An exoskeleton stands on the floor through a plate under each shoe. Design the right one, 100 a year. Lengths are from the ankle axis; widths from the sole's centreline.

- The ankle fork stands on top, 46 mm to the outside: 25 mm wide, from 68 mm ahead to 34 mm behind. It arches clear of the plate from 18 mm ahead to 12 mm behind. Three M6 screws from below, 61 and 37 mm ahead and 27 mm behind.
- The shoe stands inside the fork and needs 95 mm of width beside it.
- A 3 mm rubber tread is bonded underneath; no screw head may reach into it.
- The foot must bend at its ball, 150 mm ahead. At push-off, 808 N acts there.
- Two 25 mm force sensors lie on top and need firm ground: one 130 mm ahead on the centreline, one 35 mm behind, 12.5 mm to the inside.
- An instep strap is riveted at both sides, 44 mm ahead and 14 mm above the tread: two 4 mm rivets, 14 mm apart, on a line rising to the rear at 35°.
- Wet floors; low mass.

Push-off bends the plate most at the fork's front edge: 808 N × 82 mm = 66 N m. A flat plate stiff enough for that would be heavy, so this one is a tray milled from 7075-T6 plate: a 6 mm floor with a 2.5 mm rim, 24 mm high overall. It is anodised, because bare 7075 corrodes on wet floors. The rim makes the section at the fork's edge roughly ten times as stiff. It runs from the ball of the foot round the heel and also takes the strap's rivets.

The plate stops 150 mm ahead of the ankle, so the toe can bend. The ends of the rim are chamfered by 7 mm.

The outside is 133 mm wide. That leaves 97.5 mm between fork and inner rim for the shoe. The heads of the strap's rivets stand 2.4 mm inward, so 95.1 mm is left there, just enough. A large window and three pockets from below lighten the floor; the pockets leave a 1.5 mm skin on top. All of them keep clear of both sensors, which lie on the full 6 mm. The M6 holes are countersunk from below, so the heads stay out of the tread.

The part in CadQuery (millimetres):

```python
"""Right foot plate, drawn as the left one and mirrored at the end.

x counts from the wearer's midplane, and the sole's centreline lies 132.5 from it; y counts from the ankle axis, with the toes toward -y; z counts up from the plate's underside.
"""

import math
import cadquery as cq

SIDES = (1, -1)
HIP_X = 182  # output face of the hip drive
CLEAR = {2.5: 2.9, 3: 3.4, 4: 4.5, 5: 5.5, 6: 6.6, 8: 9}
SINK = {3: 6.8, 4: 9.1, 6: 13.6}  # countersinks for ISO 10642
RIVET_HOLE = 4.2
EYE_Z = 1
EYE_TOP = 13
HEAD_Z = -10
KNEE_X = HIP_X + EYE_TOP - EYE_Z
SHANK_BACK = HEAD_Z - 0.5
BAR_T = 10
ANKLE_X = KNEE_X + SHANK_BACK - BAR_T / 2
TREAD_T = 3
SOLE_T = 6
FORK_SCREWS = (-61, -37, 27)
SOLE_IN, SOLE_OUT, SOLE_HEEL, SOLE_BALL, SOLE_TOE, HEEL_X = 69, 196, 78, -150, -205, 120  # the plate ends at the ball of the foot, and the toe bends
SOLE_WINDOW = [(77, -136, 10), (110, -136, 12), (140, -62, 25), (146, 6, 20), (77, 6, 12)]
SOLE_SKIN = 1.5  # over the pockets in the plate's underside
SOLE_POCKETS = [[(75, 14, 5), (104, 14, 5), (104, 52, 5), (150, 56, 5), (150, 72, 5), (88, 72, 12)],
                [(148, -142, 6), (189, -142, 6), (189, -122, 6), (148, -122, 6)], [(156, -16, 6), (190, -16, 6), (190, 10, 6), (156, 10, 6)]]
RIM_T, RIM_GAP, RIM_H, RIM_CHAMFER = 2.5, 0.5, 24, 7  # the rim stiffens the plate from the ball of the foot round the heel
INSTEP_Y, INSTEP_Z, INSTEP_RIVET_GAP, INSTEP_TILT = -44, 16.8, 14, 35


def polar(r, angle):
    return r * math.cos(math.radians(angle)), r * math.sin(math.radians(angle))


def outline(corners):
    """A closed wire through corners (x, y) or (x, y, radius), ready to extrude."""
    points = [c[:2] for c in corners]
    sketch = cq.Sketch().polygon(points + points[:1])
    for x, y, r in (c for c in corners if len(c) == 3):
        sketch = sketch.vertices(cq.selectors.NearestToPointSelector((x, y, 0))).fillet(r).reset()
    return cq.Workplane(obj=sketch.wires().val()).toPending()


HEEL_CORNERS = [(SOLE_OUT, 42, 16), (HEEL_X + 36, SOLE_HEEL, 18), (HEEL_X - 36, SOLE_HEEL, 22), (SOLE_IN, 20, 100)]
SOLE_HOLES = [(ANKLE_X, y) for y in FORK_SCREWS]


def tray(out, front):
    """The sole from the heel to front, and so much wider all round."""
    return outline(HEEL_CORNERS + [(SOLE_IN, front + out), (SOLE_OUT, front + out)]).offset2D(out)


def plate_outline():
    return tray(RIM_GAP + RIM_T, SOLE_BALL)


RIM_END = SOLE_BALL + RIM_GAP + RIM_T

FOOT_RIVETS = [(INSTEP_Y + y, INSTEP_Z - TREAD_T + z) for y, z in (polar(s * INSTEP_RIVET_GAP / 2, INSTEP_TILT) for s in SIDES)]

# the rim, open at the toes
toe_space = cq.Workplane("XY").box(2 * SOLE_OUT, RIM_END - SOLE_TOE, RIM_H, centered=False).translate((0, SOLE_TOE, 0))
rim = (
    plate_outline().extrude(RIM_H)
    .cut(tray(RIM_GAP, SOLE_TOE).extrude(RIM_H))
    .cut(toe_space)
    .edges("|X and >Z and <Y").chamfer(RIM_CHAMFER)
)

piece = plate_outline().extrude(SOLE_T).union(rim)
piece = piece.cut(outline(SOLE_WINDOW).extrude(SOLE_T))
for corners in SOLE_POCKETS:
    piece = piece.cut(outline(corners).extrude(SOLE_T - SOLE_SKIN))

# screws enter from the underside, where the workplane's y runs toward the toes
underside = cq.Workplane(cq.Plane(origin=(0, 0, 0), xDir=(1, 0, 0), normal=(0, 0, -1)))
piece = (
    piece.copyWorkplane(underside)
    .pushPoints([(x, -y) for x, y in SOLE_HOLES])
    .cskHole(CLEAR[6], SINK[6], 90)
)

# rivet holes through both sides of the rim
piece = piece.cut(cq.Workplane("YZ").pushPoints(FOOT_RIVETS).circle(RIVET_HOLE / 2).extrude(SOLE_OUT + 4 * RIM_T))

result = piece.mirror("YZ")
```
